The rotor of a 25,000 rpm asynchronous motor has a copper end ring, 32 mm bore and 43 mm outside, at each end of its cage. This part backs up that copper ring and offers metal for the first balancing cuts. It sits on a ground shaft seat of 28.04 mm, which runs 6 mm past the cage at each end, and the finished rotor has to pass through a 45 mm stator bore. The rotor can run 100 K warmer than at assembly, in the stray field of the winding; 400 pieces are needed a year.

Heat decides the material. An aluminium ring with 0.03 mm of grip would be loose after 0.03 / (28 x 0.000012) = 89 K of warming. Titanium expands less than the steel shaft, so it tightens instead, and it is non-magnetic, which suits a place beside the winding.

The ring is a plain tube, turned from grade 2 bar with a ground bore of 28.01 mm, and is shrunk on warm. Its 43 mm outside matches the copper ring, supports it over nearly the full face and clears the stator bore by 1 mm all round. The 6 mm width fills the seat and leaves solid metal for balancing cuts. Chamfers of 0.5 mm help it start on the shaft.

CAD program (CadQuery, mm):

```python
"""Support ring."""

import cadquery as cq

lead_in = 0.5
shrink_fit, support_fit = 0.04, 0.03  # between ground faces, IT5 and IT6
rotor_bore = 28
cage_d = 43
support_w = 6

rotor_seat_d = rotor_bore + shrink_fit
support_bore = rotor_seat_d - support_fit

result = (
    cq.Workplane("XY")
    .circle(cage_d / 2)
    .circle(support_bore / 2)
    .extrude(support_w)
    .edges("%CIRCLE")
    .chamfer(lead_in)
)
```
